- Closes the lower end of a gripper's air cylinder and stops its piston. Heights are from the cap's outer face.
- Seat: 17 mm bore up to height 3.6, where it steps in to 16. A 17 x 1 bore circlip carries the cap from below.
- Seal: O-ring 15 x 1, against 0.6 MPa.
- Piston: aluminium, with a flat foot 14 in diameter, which must stop at height 3.9. It rests there with 143 N and lands up to 150 times a minute.
- Air comes in through the bore wall at height 4.5 and must lift the piston from rest at 0.1 MPa, so it has to get under the foot.
- Yearly need: 10,000, fitted by hand.

Seal groove, stop and air notches all come out of one mould, so I choose acetal, which slides well and takes the landings without a separate pad. Two slides form the groove.

The disc is 16.8 across and 3.4 thick. Its groove is 15.4 in diameter, which squeezes the 1 mm cord to 0.8 in the 17 mm seat.

The piston lands on a rim 0.5 high, from 12 to 14 in diameter. That is close to the circlip's inner edge, so the load has only a short lever to bend the cap. Four notches, 0.45 deep, let air through to the middle of the foot and leave 32 mm² of rim: 143 / 32 = 4.5 MPa at rest.

A shallow dish in the outer face takes the gate, where its mark can't stand proud. The rim has no cushion, so the landing blow is still to be tested.

The model, in CadQuery:

```python
"""End cap."""

import cadquery as cq

LEAD_IN = 0.3
RECESS_D = 17  # 17 H9 locating recess, and the cap's seat
CAP_D = RECESS_D - 0.2
CAP_H = 3.4
CAP_STOP_D = 14
CAP_STOP_BORE = 12
CAP_STOP_H = 0.5
CAP_STOP_R = 0.8
CAP_VENTS = 4  # notches in the rim let the air under the whole piston
CAP_VENT_R = 1.5
CAP_VENT_DEPTH = 0.45
CAP_GROOVE_D = 15.4
CAP_GROOVE_W = 1.4
CAP_GROOVE_R = 0.3
CAP_DISH_D = 11
CAP_DISH_DEPTH = 1
CAP_DISH_DRAFT = 15
CAP_DISH_R = 0.8

dish = (
    cq.Workplane("XY")
    .circle(CAP_DISH_D / 2)
    .extrude(CAP_DISH_DEPTH, taper=CAP_DISH_DRAFT)
    .faces(">Z")
    .edges()
    .fillet(CAP_DISH_R)
)
groove = (
    cq.Workplane("XY", origin=(0, 0, (CAP_H - CAP_GROOVE_W) / 2))
    .circle(RECESS_D / 2)
    .circle(CAP_GROOVE_D / 2)
    .extrude(CAP_GROOVE_W)
    .edges("%CIRCLE")
    .edges(cq.selectors.RadiusNthSelector(0))
    .fillet(CAP_GROOVE_R)
)
cap = (
    cq.Workplane("XY")
    .circle(CAP_D / 2)
    .extrude(CAP_H)
    .faces(">Z")
    .edges()
    .chamfer(LEAD_IN)
    .cut(dish)
    .cut(groove)
)

# Stop rim, with its vents
top, inner, outer = CAP_H + CAP_STOP_H, CAP_STOP_BORE - CAP_STOP_H, CAP_STOP_D + CAP_STOP_H
rim = (
    cq.Workplane("XZ")
    .polyline([(inner / 2, CAP_H), (outer / 2, CAP_H), (CAP_STOP_D / 2, top), (CAP_STOP_BORE / 2, top)])
    .close()
    .revolve(360, (0, 0, 0), (0, 1, 0))
)
cap = (
    cap.union(rim)
    .edges("%CIRCLE")
    .filter(lambda edge: min(abs(edge.radius() - inner / 2), abs(edge.radius() - outer / 2)) < 1e-4)
    .fillet(CAP_STOP_R)
)
vent = (
    cq.Workplane("YZ", origin=(CAP_STOP_BORE / 2, 0, top - CAP_VENT_DEPTH + CAP_VENT_R))
    .circle(CAP_VENT_R)
    .extrude((CAP_D - CAP_STOP_BORE) / 2, both=True)
)
for i in range(CAP_VENTS):
    cap = cap.cut(vent.rotate((0, 0, 0), (0, 0, 1), 45 + i * 360 / CAP_VENTS))

result = cap
```
